A microscope's revolving nosepiece has five places but carries four objectives, and this part closes the fifth until the user screws in another objective by hand. The aluminium nosepiece offers a standard RMS thread, 20.32 x 0.706 mm and 7 mm deep, starting at a flat seat 24.6 mm across that is sunk about 0.8 mm into the surface; below the thread the hole runs on toward the optics. Nothing loads the part but its own weight, yet culture medium can drip on it from leaking flasks and it is wiped with 70% ethanol; 2,000 are needed a year.

Drips must not run through the open place into the optics, so the plug is solid, with no slot or socket, and a flat shoulder closes on the flat seat.

It is turned from 6061 aluminium bar. Thread and shoulder are cut in one chucking, which keeps them square to each other. The stud is 4.8 mm long and so cannot bottom in a 7 mm thread. Its last 1.4 mm is relieved to below the thread's root, so that the shoulder reaches the seat.

The head is 23 mm across, which leaves 0.8 mm all round in the 24.6 mm seat. It is 4 mm high; about 3 mm stands above the nosepiece, enough for fingertips to turn it without a tool.

Bare aluminium threads tend to seize in each other. Anodising the plug prevents that, and protects it from the medium.

CAD program (build123d, mm):

```python
"""Turret plug."""

from build123d import *

RMS_D = 20.32
RMS_PITCH = 0.706
RMS_L = 4.8
CUT = Mode.SUBTRACT


def aim(at, along, across=None):
    return Plane(origin=at, x_dir=across, z_dir=along).location


def outline(points):
    """A face through (x, y); a third number rounds that corner, or chamfers it if negative."""
    anticlockwise = sum(a[0] * b[1] - a[1] * b[0] for a, b in zip(points, points[1:] + points[:1])) > 0
    with BuildSketch() as sketch:
        Polygon(*[p[:2] for p in (points if anticlockwise else points[::-1])], align=None)
        for x, y, size in (p for p in points if len(p) > 2):
            corner = sketch.vertices().sort_by_distance((x, y))[0]
            fillet(corner, size) if size > 0 else chamfer(corner, -size)
    return sketch.face()


def turned(profile, mode=Mode.ADD):
    revolve(Plane.XZ * outline(profile), Axis.Z, mode=mode)


def stud(d, pitch, tip, shoulder):
    """Profile of an outside thread, from its chamfered tip to the relief at its shoulder."""
    way, root = (1 if shoulder > tip else -1), d / 2 - 0.7 * pitch
    relief = shoulder - way * 2 * pitch
    return [(root, tip), (d / 2, tip + way * 0.7 * pitch), (d / 2, relief), (root, relief), (root, shoulder)]


def drill(table):
    cutters = []
    for hole in table:
        r, depth, sink, size = hole["d"] / 2, hole["depth"], hole.get("countersink", 0) / 2, hole.get("tap", hole.get("ream", 0)) / 2
        end = hole.get("tap_depth", depth - 0.5)
        mouth = [(sink, 0), (r, sink - r)] if sink else [(size, 0), (size, end), (r, end)] if size else [(r, 0)]
        section = [(0, -1), (mouth[0][0], -1), *mouth, (r, depth), (0, depth + 0.6 * r)]
        cutters.append(aim(hole["at"], hole["along"]) * Solid.revolve(Plane.XZ * outline(section), 360, Axis.Z))
    if cutters:
        add(cutters, mode=CUT)


RMS_STUD = [(0, -RMS_L), *stud(RMS_D, RMS_PITCH, -RMS_L, 0)]
profile = [*RMS_STUD, (11.5, 0), (11.5, 4, -0.5), (0, 4)]
table = ()

with BuildPart() as piece:
    turned(profile)
    drill(table)

result = piece.part
```
